- Softens the end of upward wheel travel in a small vehicle's sprung drive module, one on each of two posts.
- The post is 15.95 mm in diameter and ground. A 28 mm collar closes its top.
- Below the collar, a bronze bush flange of 28 mm rides up the post. At rest it is 30 mm from the collar; contact must begin after 10 mm of travel.
- A coil spring of 28.6 mm inside diameter surrounds the post.
- Worst load: the whole tugger, 690 N, rests on the two posts. Each spring then takes 209 N, which leaves about 140 N here.
- It must stay under the collar without sliding down.
- 0 to 40 °C, some grease. 120 a year.

A plain ring does all of this, so it is cut from extruded urethane tube and needs no mould.

Its length follows from the travel: 30 - 10 = 20 mm. The bore is 15.5 mm, 0.45 mm smaller than the post, so the ring grips by its own stretch and stays against the collar.

The outside is 22 mm. Pressed rubber bulges, and this leaves 3.3 mm all round before it meets the spring. The ring's end has an area of 191 mm², so 140 N presses it with 0.7 MPa, which is light for urethane.

The model, in FreeCAD:

```python
"""Bump buffer."""

import FreeCAD as App
import Part
from FreeCAD import Vector

TRAVEL = 10
SPRING_L = 40
POST_COLLAR = (28, 7)
BUSH_FLANGE = 3
SLEEVE_D, SLEEVE_BORE, SLEEVE_L = 22, 15.5, SPRING_L - POST_COLLAR[1] - BUSH_FLANGE - TRAVEL
d = SLEEVE_D
bore = SLEEVE_BORE
length = SLEEVE_L

piece = Part.makeCylinder(d / 2, length)
piece = piece.cut(Part.makeCylinder(bore / 2, length))

result = piece
Part.show(result)
```
